One small lamp, about 13 mm behind the chest skin of a toy robot, must light a whole goggle-shaped window about 54 mm wide and 19 mm high. The piece wanted here fills that window. Round the opening the shell has a recess 1.15 mm deep and 1.4 mm wide. A frame lies 0.13 mm over the skin and covers the recess. Its four pegs pass through round islands of the shell, about 4 mm across, which cut into the recess 13 mm either side of the centre line at 144.6 mm over the floor, and 19.5 mm either side at 121.2 mm. Children will press on the window, and the toy may fall 850 mm. Yearly need: 100,000.

It must pass light, hide a single bright point and stay in without its own fasteners. Milky blue ABS, injection moulded, scatters the light and takes knocks better than brittle polystyrene.

A flange about 1.1 mm thick runs round the edge and drops into the 1.15 mm recess. The frame closes over it, so a push lands on the recess floor and a pull on the frame. The flange is notched 0.2 mm clear of the four islands, which also stop the lens from shifting.

The face stands 0.9 mm proud of the skin and is smooth, so it wipes clean. The inner face carries diamonds of 3.4 x 7.2 mm, 0.5 mm deep, that pattern the glow. The wall there is 1.3 to 1.8 mm. In a clear grade they would not light the whole window: the facets slope by about 18 degrees and bend light by about 10, so from in front the lamp would show as at most four points within some 3 mm of its axis, and the ends, 27 mm out, would get only stray light. The milky grade scatters light all through this wall. Even so, one lamp misses the need: the ends get only some 3% of the light that the middle gets. The designer of the lamp's board is therefore asked for two more lamps beside it, 17 mm to either side, where the board has room for lamps up to 2 mm wide; the ends then get about a quarter, and still glow more dimly than the middle. The brief gives one lamp, so the lead engineer has to allow the other two. A plain border a little over 1 mm wide keeps the facets away from the edge. The mould parts and gates on the flange, where the frame hides the marks.

The part in CadQuery (millimetres):

```python
"""Chest lens, of milky blue ABS that scatters the light. Smooth outside and faceted inside; the bezel traps its flange."""

import math
import cadquery as cq

PIN_DRAFT = math.tan(math.radians(0.6))  # on bosses and in bores
LEAN = math.tan(math.radians(2))  # of a sculpted skin where it meets its seam
SKIN_GAP = 0.08  # under trim and lenses
BODY_ROWS = [
    (4.3, 59, 39.3, 0.5, 10.5, 0, 36, 0.4), (19.3, 58.7, 39.2, 0.5, 10.5, 0, 35.7, 0.4),  # sole
    (21.6, 58.6, 39.2, 0.5, 10.5, 0, 35.6, 0.4), (22.6, 55, 37.7, 0.45, 10.2, 0, 33.5, 0.4),  # welt
    (37, 54.5, 37.3, 0.3, 8.5, 1, 33.5, 0.5), (47.5, 48, 32.3, 0.4, 6, 3.7, 32, 0.75),  # foot
    (71.5, 46.3, 32.4, 0.4, 6, 13, 29.5, 0.7),  # leg
    (74, 46.1, 32.3, 0.4, 6, 13, 29.3, 0.7), (75, 42.3, 30.2, 0.35, 5.3, 13, 27, 0.6),  # top of the leg
    (85.5, 40, 32.5, 0.45, 2.5, 11.5, 27.5, 0.6),  # belt
    (89, 43.3, 39, 0.2, 1, 9.5, 31.7, 0.7), (100, 42.5, 42, 0.25, 1.7, 2, 32.6, 0.85), (113, 41, 41, 0.3, 1.7, 4, 31.7, 0.85),  # belly
    (115, 41.6, 44, 0.55, 1.5, 3.2, 32.3, 0.85), (130, 41.5, 44, 0.65, 0.5, 0, 32, 0.7), (149.5, 41.3, 39, 0.5, 0, -1.5, 29.5, 0.5), (154.5, 41, 14, 0.6, 0, 0, 14, 0.6),  # chest
    (156, 40.8, 8, 0.6, 0, 0, 8, 0.6), (157, 14, 6, 0.6, 0, 0, 6, 0.6)]  # shoulders
CHEST = (12, 16)  # first and last row
LENS_BORDER = 1.7
LENS_PROUD, LENS_SUNK, LENS_FLANGE = 0.9, 1.15, 1.3  # the flange of the chest lens lies in a recess under the bezel
BEZEL_LINE = [(0, 145), (13, 144.6), (23.5, 141.8), (29, 134.5), (28.7, 126.5), (24.8, 121.9), (19.5, 121.2), (13.3, 124.5), (6.5, 129), (0, 130.4)]
BEZEL_W = 4.8
FACET = (3.4, 7.2, 0.5)  # diamonds in the inner face of the lens: width, height, depth
BEZEL_PEGS = [(-13, 144.6), (13, 144.6), (-19.5, 121.2), (19.5, 121.2)]


def post(x, z, start, end, d, draft=PIN_DRAFT):
    """A round boss or core pin along y: d across at start, growing toward end by its draft."""
    far = d / 2 + draft * abs(end - start)
    profile = [(start, 0), (start, d / 2), (end, far), (end, 0)]
    return cq.Workplane("YZ", origin=(x, 0, z)).polyline(profile).close().revolve(360, (0, 0), (1, 0))


def mirrored(points):
    """A half outline that starts and ends on the centre line, made whole."""
    return points + [(-x, z) for x, z in points[-2:0:-1]]


def sewn(faces):
    return cq.Solid.makeSolid(cq.Shell.makeShell(faces))


def inset(profile, wall):
    """A profile of (station, radius) moved inward by wall, with mitred corners."""
    ways = [math.atan2(b[1] - a[1], b[0] - a[0]) for a, b in zip(profile, profile[1:])]
    moved = []
    for (s, r), before, after in zip(profile, ways[:1] + ways, ways + ways[-1:]):
        way, reach = (before + after) / 2, wall / math.cos((after - before) / 2)
        moved.append((s + reach * math.sin(way), r - reach * math.cos(way)))
    return moved


def blend(poles, t):
    """The point at t along a Bezier curve."""
    while len(poles) > 1:
        poles = [[a + (b - a) * t for a, b in zip(p, q)] for p, q in zip(poles, poles[1:])]
    return poles[0]


def front_rows(wall):
    """The rows of the front, wall inside the skin: z, half width, depth, fullness, lobe, dip."""
    rows = [r[:6] for r in BODY_ROWS]
    seam, middle = inset([r[:2] for r in rows], wall), inset([(r[0] - r[5], r[2]) for r in rows], wall)
    return [(z, w, d - 0.02 * wall * r[4], r[3], r[4], 0 if r in (rows[0], rows[-1]) else z - low) for r, (z, w), (low, d) in zip(rows, seam, middle)]


def half_ring(row):
    """The poles of a row of the body, from the centre line to the seam."""
    z, w, d, full, lobe, dip = row
    plan = [(0, d), ((0.31 - 0.012 * lobe) * w, d + 1.1 * lobe), ((0.63 + 0.1 * full - 0.01 * lobe) * w, (0.88 + 0.2 * full) * d + 2 * lobe),
            ((0.88 + 0.1 * full - 0.004 * lobe) * w, (0.63 + 0.3 * full) * d + 1.2 * lobe), (w - (LEAN + 0.012 * lobe) * 0.35 * d, (0.31 + 0.1 * full) * d), (w, 0)]
    return [(x, -depth, z - dip * (1 - x / w)) for x, depth in plan]


def chest_zone(wall):
    return [half_ring(row) for row in front_rows(wall)[CHEST[0]:CHEST[1] + 1]]


def spot(zone, x, z):
    """The y of a zone of the body at x and z."""
    point = lambda u, v: blend(blend_rows(v), u)
    blend_rows = lambda v: [blend([row[k] for row in zone], v) for k in range(6)]
    u = v = 0.5
    for _ in range(12):
        p, pu, pv = point(u, v), point(u + 1e-4, v), point(u, v + 1e-4)
        a, b, c, d = [(q[k] - p[k]) * 1e4 for k in (0, 2) for q in (pu, pv)]
        ex, ez = abs(x) - p[0], z - p[2]
        u, v = u + (d * ex - b * ez) / (a * d - b * c), v + (a * ez - c * ex) / (a * d - b * c)
    return point(u, v)[1]


def chest_skin(wall):
    """The body behind the skin of the chest, as far as the lens reaches; the skin is creased on the centre line."""
    zone = chest_zone(wall)
    xs, zs = [1.5 * i for i in range(21)], [120 + 1.3 * j for j in range(21)]
    face = cq.Face.makeSplineApprox([[cq.Vector(x, spot(zone, x, z), z) for z in zs] for x in xs], tol=1e-3, minDeg=3, maxDeg=8)
    half = cq.Solid.extrudeLinear(face, cq.Vector(0, 30, 0))
    sides = [f for f in half.Faces() if f.Center().x > 0.01]  # all but the one on the centre line
    return sewn(sides + [f.mirror("YZ") for f in sides])


def facets(zone, half, z0, z1):
    """All that lies behind a sheet of diamond facets, whose feet stand on the zone: the steel that forms the inner face of a lens."""
    width, height, depth = FACET
    xs, run = [0.0], (z0 + z1) / 2
    while xs[-1] < half:  # even steps along the curve
        slope = (spot(zone, xs[-1] + 0.5, run) - spot(zone, xs[-1], run)) / 0.5
        xs.append(xs[-1] + width / 2 / math.hypot(1, slope))
    xs, zs = [-x for x in xs[:0:-1]] + xs, [z0 + k * height / 2 for k in range(math.ceil(2 * (z1 - z0) / height) + 1)]
    grid = [[(x, spot(zone, x, z) - depth * ((i + j) % 2), z) for j, z in enumerate(zs)] for i, x in enumerate(xs)]
    flat, sheets = lambda p: (p[0], 0, p[2]), []
    for i in range(len(xs) - 1):
        for j in range(len(zs) - 1):
            a, b, c, d = grid[i][j], grid[i + 1][j], grid[i + 1][j + 1], grid[i][j + 1]
            sheets += [(a, b, c), (a, c, d)] if (i + j) % 2 == 0 else [(a, b, d), (b, c, d)]
    for edge in (grid[0], grid[-1], [c[0] for c in grid], [c[-1] for c in grid]):
        sheets.append((*edge, flat(edge[-1]), flat(edge[0])))
    sheets.append([flat(p) for p in (grid[0][0], grid[-1][0], grid[-1][-1], grid[0][-1])])
    return sewn([cq.Face.makeFromWires(cq.Wire.makePolygon([cq.Vector(*p) for p in points], close=True)) for points in sheets])


def bezel_line(grow, steps=40):
    """Points of the chest bezel's centre line, moved outward by grow."""
    line = cq.Edge.makeSpline([cq.Vector(x, z, 0) for x, z in mirrored(BEZEL_LINE)], periodic=True)
    return [(line.positionAt(k / steps) + line.tangentAt(k / steps).cross(cq.Vector(0, 0, -1)) * grow).toTuple()[:2] for k in range(steps)]


def chest_window(grow, near, far):
    """The inside of the bezel drawn along y; it shrinks by its draft on the way."""
    ends = [(near, grow), (far, grow - PIN_DRAFT * abs(far - near))]
    wires = [cq.Wire.assembleEdges([cq.Edge.makeSpline([cq.Vector(x, y, z) for x, z in bezel_line(g - BEZEL_W / 2)], periodic=True)]) for y, g in ends]
    return cq.Workplane(obj=cq.Solid.makeLoft(wires, True))


def lens_flange():
    """The outline of the chest lens's flange, drawn along y; it is notched round the pegs of the bezel"""
    flange = chest_window(LENS_FLANGE, -48, -24)
    for x, z in BEZEL_PEGS:
        flange = flange.cut(post(x, z, -50, -22, 4), clean=False)
    return flange


back = LENS_SUNK - SKIN_GAP
flange = lens_flange().intersect(cq.Workplane(obj=chest_skin(-0.02)), clean=False)
field = chest_window(0.4 - LENS_BORDER, -24, -48).intersect(cq.Workplane(obj=facets(chest_zone(back - 0.15), 28, 121, 143)), clean=False)
lens = (
    chest_window(0.02, -24, -48)
    .intersect(cq.Workplane(obj=chest_skin(-LENS_PROUD)), clean=False)
    .union(flange, clean=False)
    .cut(cq.Workplane(obj=chest_skin(back)), clean=False)
    .cut(field, clean=False)
)

result = lens
```
